Two 1.2 mm skins form the end of an aircraft's tail cone, and this part holds their rear edge in shape and carries the hollow end cap behind them. The skins end at x = 11,549 mm aft of the nose, where the outside is an oval about 510 mm wide and 330 mm high that closes in by 0.3 mm at the sides and the bottom, and by 0.12 mm at the top, for each millimetre aft; the cap has a flat rim 9 mm wide on the same oval, weighs under 3 kg and sees 3.75 g, about 110 N. The joint stands in rain, the inside should stay open for a hand during assembly, and one an aircraft makes 12 a year.

The load is small, so the bond areas set the sizes. The skins are glued to the ring's edge and the cap to its rear face.

I take 6 mm 6061-T6 plate, cut flat by laser. The thickness is the width of the skins' glue line. The ring is about 44 mm wide, so the cap's 9 mm rim lies fully on metal and the oval stays stiff while the skins are fitted. The middle is open for access.

The laser cuts a square edge, while the skins close in by up to 1.8 mm over the ring's thickness. The edge therefore touches nearly at the narrow end, with 0.05 mm for adhesive, and paste fills the wedge in front. Bevelling the edge would add an operation and gain little at this load. The rear face is flush with the skins' ends, so the cap closes over both.

The part in CadQuery (millimetres):

```python
"""Tail ring. x runs to the aircraft's right from its middle, y up from the ground under its wheels, and z aft from the ring's front face, 11,543 mm aft of the nose."""

import functools
import math
import cadquery as cq

THIN_BOND = 0.05  # bond line at the corner of a frame under a tapering skin
SEAM = 1  # half the gap between two skin panels
SKIN = 1.2
FUSELAGE = [(150, 185, 800, 1110, 915, 2.3, 2.3), (300, 290, 740, 1265, 945, 2.3, 2.6), (600, 440, 680, 1530, 1010, 2.3, 3), (1150, 630, 642, 1880, 1110, 2.4, 3.5),
            (1700, 760, 632, 2105, 1195, 2.6, 3.9), (2250, 845, 630, 2225, 1265, 2.7, 4.1), (2900, 880, 630, 2275, 1300, 2.8, 4.2), (6600, 880, 630, 2275, 1300, 2.8, 4.2),
            (7300, 870, 635, 2240, 1320, 2.8, 4.1), (7700, 850, 670, 2205, 1355, 2.8, 4), (8400, 785, 795, 2140, 1450, 2.8, 3.7), (9700, 615, 1045, 2010, 1630, 2.7, 3.1),
            (10600, 470, 1225, 1895, 1630, 2.6, 2.8), (11250, 345, 1380, 1835, 1630, 2.4, 2.5), (11550, 255, 1470, 1800, 1630, 2.3, 2.3)]
TAIL_X = 11550
SEAM_T = 6
TAIL_RING_X = TAIL_X - SEAM - SEAM_T


def sin(a):
    return math.sin(math.radians(a))


def cos(a):
    return math.cos(math.radians(a))


def between(a, b, steps):
    return [a + (b - a) * k / steps for k in range(steps + 1)]


def faired(rows, x):
    """The columns of rows at x, on a smooth curve that never overshoots them."""
    k = max(0, min(len(rows) - 2, sum(r[0] <= x for r in rows) - 1))
    rate = lambda i, c: (rows[i + 1][c] - rows[i][c]) / (rows[i + 1][0] - rows[i][0])

    def slope(i, c):
        p, q = rate(max(i - 1, 0), c), rate(min(i, len(rows) - 2), c)
        return 2 * p * q / (p + q) if p * q > 0 else 0

    h = rows[k + 1][0] - rows[k][0]
    t = (x - rows[k][0]) / h
    return [(1 + 2 * t) * (1 - t) ** 2 * rows[k][c] + t * (1 - t) ** 2 * h * slope(k, c) + t * t * (3 - 2 * t) * rows[k + 1][c] + t * t * (t - 1) * h * slope(k + 1, c) for c in range(1, len(rows[0]))]


def plate(edges, thickness):
    """A flat piece inside a closed run of edges, from z = 0 up."""
    face = cq.Face.makeFromWires(cq.Wire.assembleEdges(edges)).clean()  # joins the run into one smooth edge
    return cq.Workplane("XY").add(face).extrude(thickness)


def oval(half, high, fullness, angle):
    r = (abs(cos(angle)) ** fullness + abs(sin(angle)) ** fullness) ** (-1 / fullness)
    return half * r * cos(angle), high * r * sin(angle)


def inside(surface, depth):
    """The surface that lies depth under this one."""
    def under(x, u):
        (y, z), (y0, z0), (y1, z1), (ya, za), (yb, zb) = (surface(x + dx, u + du) for dx, du in ((0, 0), (0, -1e-3), (0, 1e-3), (-0.5, 0), (0.5, 0)))
        run = math.hypot(y1 - y0, z1 - z0)
        ny, nz = (z0 - z1) / run, (y1 - y0) / run
        step = depth * math.hypot(1, (yb - ya) * ny + (zb - za) * nz)
        return y + ny * step, z + nz * step
    return under


def curve(point, u0, u1, arcs):
    """A smooth run of edges along point(u)."""
    us, e = between(u0, u1, arcs), (u1 - u0) / arcs / 300
    knots = [(cq.Vector(*point(u)), (cq.Vector(*point(u + e)) - cq.Vector(*point(u - e))) * 50) for u in us]
    return [cq.Edge.makeBezier([a, a + da, b - db, b]) for (a, da), (b, db) in zip(knots, knots[1:])]


def former(surface, x0, x1, depth, u0, u1, arcs):
    """The edge of a plate that stands between two stations, depth under a surface."""
    under = inside(surface, depth)
    middle, lean = (x0 + x1) / 2, (x1 - x0) / 2

    def point(u):
        (y, z), (ya, za), (yb, zb), (y0, z0), (y1, z1) = under(middle, u), under(x0, u), under(x1, u), under(middle, u - 1e-3), under(middle, u + 1e-3)
        run = math.hypot(y1 - y0, z1 - z0)
        ny, nz = (z0 - z1) / run, (y1 - y0) / run
        step = math.hypot(((yb - ya) * ny + (zb - za) * nz) / 2, lean / 100)
        return y + ny * step, z + nz * step
    return curve(point, u0, u1, arcs)


@functools.cache
def fuselage_sizes(x):
    return faired(FUSELAGE, x)


def fuselage(x, u):
    half, keel, crown, mid, above, below = fuselage_sizes(x)
    y, z = oval(half, crown - mid, above, u) if sin(u) > 0 else oval(half, mid - keel, below, u)
    return y, mid + z


def ring(x, thickness, depth, bond):
    """A frame's outer edge, and its opening."""
    under = inside(fuselage, depth)
    outer = former(fuselage, x, x + thickness, SKIN + bond, 0, 360, 48)
    return outer, curve(lambda u: under(x, u), 0, 360, 12)


x = TAIL_RING_X
bond = THIN_BOND

outer, opening = ring(x, SEAM_T, 45, bond=bond)

result = plate(outer, SEAM_T).cut(plate(opening, SEAM_T))
```
